- Holds one lithium pack of a worn exoskeleton. It is pushed up into the band from below and changed by rental staff.
- Pack: 85 × 15.2 × 46 mm, 142 g; it needs at least 1.5 mm to swell across its thickness.
- Datum: centre of the opening in the band's underside, z up.
- Bay: 90.6 × 21.1 mm at the opening, closing by 0.5° a side, 48.3 mm deep. A separate lid, 1.5 mm thick, closes the case on top.
- M3 threaded inserts at 51 mm to each side along the length; their faces lie 1 mm up inside 6.6 mm holes.
- A 1.5 mm foam gasket round the opening should end at 1 mm.
- Outdoor use, splashes, drops; the plastic must resist flame.
- It may go in either way round, always lid first. Two a product, 4,000 a year.

The pack goes in from the top, so the case is a deep open box, moulded in flame-retardant PC-ABS. Outside and inside both have 0.5° of draft, in opposite directions. The wall is thus 0.95 mm at the mouth and about 1.8 mm at the foot. The pocket is 16.9 mm wide at its narrowest and leaves the 15.2 mm pack 1.7 mm to swell.

Outside it is 90 × 20.5 mm at the foot, which gives 0.3 mm of play all round in the bay.

The 1.6 mm floor spreads into a flange 2.5 mm wider than the body, to press the gasket. An ear at each end takes a screw. On each ear a 6 mm boss rises 2 mm and lands on the insert. The screw then tightens on solid plastic, and the boss, not the user's hand, sets the gasket at 1 mm.

Both ends are alike, so it fits either way round.

The model, in build123d:

```python
"""Battery case. The same on both sides, and either way round.

z is up from the flange's sealing face, which lies 1 mm below the opening in the band's underside.
"""

from math import radians, tan
from build123d import *

RIGHT, LEFT = -1, 1
SIDES = (RIGHT, LEFT)
UP = (Align.CENTER, Align.CENTER, Align.MIN)


def tand(angle):
    return tan(radians(angle))


WALL = 1.8
BATTERY_L, BATTERY_W, BATTERY_H, BATTERY_WALL, BATTERY_R, BATTERY_FLOOR = 90, 20.5, 47.5, 0.95, 3, 1.6
BATTERY_RIM, BATTERY_EAR, BATTERY_EAR_W, EAR_BOSS_D = 2.5, 51, 9.6, 6
BAY_GAP = 1
BAY_SPIGOT = (6.5, 0.8)
BAY_FOOT = BAY_GAP + WALL
INSERT_Z = BAY_FOOT - BAY_SPIGOT[1]
CLEARANCE = {2.5: 2.9, 3: 3.4, 4: 4.5}
BATTERY_EARS = [(way * BATTERY_EAR, 0) for way in SIDES]


def bay_outline(margin):
    """The battery case from below."""
    with BuildSketch() as outline:
        RectangleRounded(BATTERY_L + 2 * margin, BATTERY_W + 2 * margin, BATTERY_R + margin)
    return outline.sketch


def battery_flange():
    """With an ear at each end for a screw."""
    with BuildSketch() as flange:
        add(bay_outline(BATTERY_RIM))
        SlotCenterToCenter(2 * BATTERY_EAR, BATTERY_EAR_W)
    return flange.sketch


BATTERY_DRAFT = 0.5
BATTERY_TOP = -BATTERY_H * tand(BATTERY_DRAFT)   # as margins of the case's outline; the wall is thinnest at the mouth
BATTERY_MOUTH = BATTERY_TOP - BATTERY_WALL

with BuildPart() as case:
    extrude(battery_flange(), -BATTERY_FLOOR)
    fillet(case.faces().sort_by(Axis.Z)[0].edges(), 0.8)
    extrude(bay_outline(0), BATTERY_H, taper=BATTERY_DRAFT)
    extrude(Pos(0, 0, BATTERY_H) * bay_outline(BATTERY_MOUTH), -BATTERY_H, taper=BATTERY_DRAFT, mode=Mode.SUBTRACT)
    with Locations(*BATTERY_EARS):  # each ear bears on its insert, and so sets the gasket's squeeze
        Cylinder(EAR_BOSS_D / 2, INSERT_Z, align=UP)
        Hole(CLEARANCE[3] / 2, BATTERY_FLOOR + INSERT_Z)

result = case.part
```
